Please design the piece that closes the front left corner of a robot's base and ties the front wall to the side wall. x counts inward from the side's outer face, y back from the machine's middle, z up from the deck.

The front wall ends at x 8. Its outside runs through (y, z) = (-190, 0), (-201, 0), (-245, -28), (-245, -47), (-233, -64), (-233, -111.7), and its end has M4 threads at (-195.5, -4.5), (-240, -46) and (-228, -106.7). The side wall's front end lies at y -190, 24 mm wide, with M5 threads at x 14, z -30 and -85. Behind the front wall there is free room from y -205 to -190 between z -95 and -15.

People lift the robot by its nose, about 90 N at this corner. Screws into the side wall shouldn't show. 300 a year.

Two walls meet here at right angles, and both offer threads only in their ends. So the cap is an 8 mm plate that fills the gap beside the front wall, with a tongue turned in behind it. The tongue is 10 mm thick and 71 mm high, and bears on the side wall's end. Its two M5 screws go in from the front before the front wall is fitted, which then hides them.

Lifting at the nose, 50 mm ahead of that joint, gives 90 x 50 = 4.5 N m, or 82 N on a screw with the pair 55 mm apart.

At 300 a year I mill it from 6061-T6 flat bar: tongue and outline from one side, then the outer face. The outline follows the front wall. Only the inward corner under the nose is rounder, 6 mm, so that a stout cutter can go round it. Three 4.5 mm holes take the front wall's screws.

The part in FreeCAD (millimetres):

```python
"""Left corner cap."""

import FreeCAD as App
import Part
from FreeCAD import Vector

FORE = Vector(0, -1, 0)
CLEAR = {3: 3.4, 4: 4.5, 5: 5.5, 6: 6.6, 8: 9}
TRAY_T = 2.28
DECK_Z = 130
FOOT_H = 16
LOW = FOOT_H + TRAY_T - DECK_Z
NOSE_Y = -245
PLINTH_Y = -233
BROW_Y = -201
DECK_FRONT = -190
NOSE_TOP, NOSE_LOW, PLINTH_TOP = -28, -47, -64
FRONT_OUTLINE = [(DECK_FRONT, 0), (BROW_Y, 0, 3), (NOSE_Y, NOSE_TOP, 3), (NOSE_Y, NOSE_LOW, 2), (PLINTH_Y, PLINTH_TOP, 2), (PLINTH_Y, LOW, 1)]
CAP_T = 8
SIDE_WEBS = (-30, -85)
SIDE_PORT = 14


def block(x0, x1, y0, y1, z0, z1):
    corner = Vector(min(x0, x1), min(y0, y1), min(z0, z1))
    return Part.makeBox(abs(x1 - x0), abs(y1 - y0), abs(z1 - z0), corner)


def drilled(shape, points, way, d, depth):
    """Drills holes at points on a face which looks along way."""
    return shape.cut([Part.makeCylinder(d / 2, depth, p, -way) for p in points])


def prism(corners, start, end):
    """Extrudes an outline along x; its corners are (y, z) or (y, z, radius)."""
    points = [Vector(start, c[0], c[1]) for c in corners]
    face = Part.Face(Part.makePolygon(points + points[:1]))
    solid = face.extrude(Vector(end - start, 0, 0))
    for y, z, radius in (c for c in corners if len(c) == 3):
        middle = Vector((start + end) / 2, y, z)
        edges = [e for e in solid.Edges if e.CenterOfMass.distanceToPoint(middle) < 0.001]
        solid = solid.makeFillet(radius, edges)
    return solid


FRONT_PORTS = [(-195.5, -4.5), (NOSE_Y + 5, NOSE_LOW + 1), (PLINTH_Y + 5, LOW + 5)]
side = -1

cap = prism([*FRONT_OUTLINE[:4], (PLINTH_Y, PLINTH_TOP, 6), FRONT_OUTLINE[5], (DECK_FRONT, LOW)], 0, -side * CAP_T)
tongue = block(-side * CAP_T, -side * 21, DECK_FRONT - 10, DECK_FRONT, SIDE_WEBS[1] - 8, SIDE_WEBS[0] + 8)
cap = cap.fuse(tongue).removeSplitter()
cap = drilled(cap, [Vector(-side * SIDE_PORT, DECK_FRONT - 10, z) for z in SIDE_WEBS], FORE, CLEAR[5], 10)
cap = drilled(cap, [Vector(0, y, z) for y, z in FRONT_PORTS], Vector(side, 0, 0), CLEAR[4], CAP_T)

result = cap
Part.show(result)
```
